Needed: the piece that closes the top of a pipettor's tower frame and steadies the upper end of its lift screw.

Distances are from the screw's axis, heights from the top of the upright.

- Upright: 10 mm thick, its middle 43 mm behind the axis, with M5 threads at 20 mm to each side.
- Screw: carries a 22 x 7 mm ball bearing from 2.5 to 9.5 mm height. Thrust is taken at the screw's foot, 467 mm lower, so this end must be free to move lengthwise. Steel screw, aluminium frame, 5 to 40 °C.
- Sheet cover: side walls 68 mm from the axis, thin and tall; they need steadying.
- Front panel: the back of its sheet stands 16 mm in front of the axis. Its tab lies on top at 10 mm height, with M3 screws 6 mm in front, 35 mm to each side.
- Cap: stands on top 16 mm behind, 38 mm to each side, and is screwed on from behind, against a face 50 mm behind the axis, with two M4 screws at 5 mm height, 30 mm to each side.

300 a year.

One 10 mm plate of 6061-T6, milled, joins upright, screw, panel, cap and cover.

The bearing's seat is reamed to 22.01 mm, so the bearing is guided sideways but can slide. The seat is 8 mm deep from the top and leaves 0.5 mm at each end of the 7 mm bearing. Over 35 °C the frame and screw differ by 467 x 11e-6 x 35 = 0.18 mm, so the bearing never runs against the floor. An 18 mm hole lets the screw through.

In front the plate widens into two wings that end 0.3 mm from the cover's side walls. A push on the thin sheet is stopped there. Behind them it is 90 mm wide, enough to stand the cap on.

Two counterbored M5 screws hold it on the upright, with their heads sunk below the top. M3 threads take the panel's tab, and two M4 threads in the rear edge take the cap's screws.

CAD program (CadQuery, mm):

```python
"""Top plate. x runs to the back, with the screw's axis at x = 24, y = 0; z = 0 is the top of the upright."""

import cadquery as cq

TOWER_FRONT = 6
TOWER_HALF = 70
NECK_X = 79
SHEET = 2
UPRIGHT_X = 62
UPRIGHT_T = 10
TOP_T = 10
SCREW_X = 24
TOP_SEAT = 22.01
UPRIGHT_BOLTS = [(UPRIGHT_X + UPRIGHT_T / 2, y) for y in (-20, 20)]
PANEL_TOP = [(18, -35), (18, 35)]
CAP_BOLTS = [(-30, 5), (30, 5)]
THREAD = {3: 0.5, 4: 0.7, 5: 0.8}
CLEAR = {3: 3.4, 4: 4.5, 5: 5.5}


def taps(body, face, points, m, depth):
    """Blind threads, with the tap drill three pitches deeper."""
    return (
        body.faces(face)
        .workplane(origin=(0, 0, 0))
        .pushPoints(points)
        .cboreHole(m - THREAD[m], m, depth, depth + 3 * THREAD[m])
    )


def mirrored(half):
    return half + [(x, -y) for x, y in half[::-1]]


wing = TOWER_HALF - SHEET - 0.3
plate = (
    cq.Workplane("XY")
    .polyline(mirrored([(TOWER_FRONT + 4, wing), (28, wing), (28, 45), (NECK_X - 5, 45)]))
    .close()
    .extrude(TOP_T)
    .edges("|Z")
    .edges(cq.selectors.BoxSelector((27, -46, -1), (29, 46, TOP_T + 1)))
    .fillet(5.5)
)
plate = (
    plate.faces(">Z")
    .workplane(origin=(0, 0, 0))
    .pushPoints([(SCREW_X, 0)])
    .cboreHole(18, TOP_SEAT, 8)
    .faces(">Z")
    .workplane(origin=(0, 0, 0))
    .pushPoints(UPRIGHT_BOLTS)
    .cboreHole(CLEAR[5], 2 * 5, 5.5)
    .faces(">Z")
    .workplane(origin=(0, 0, 0))
    .pushPoints(PANEL_TOP)
    .hole(3)
)

result = taps(plate, ">X", CAP_BOLTS, 4, 9)
```
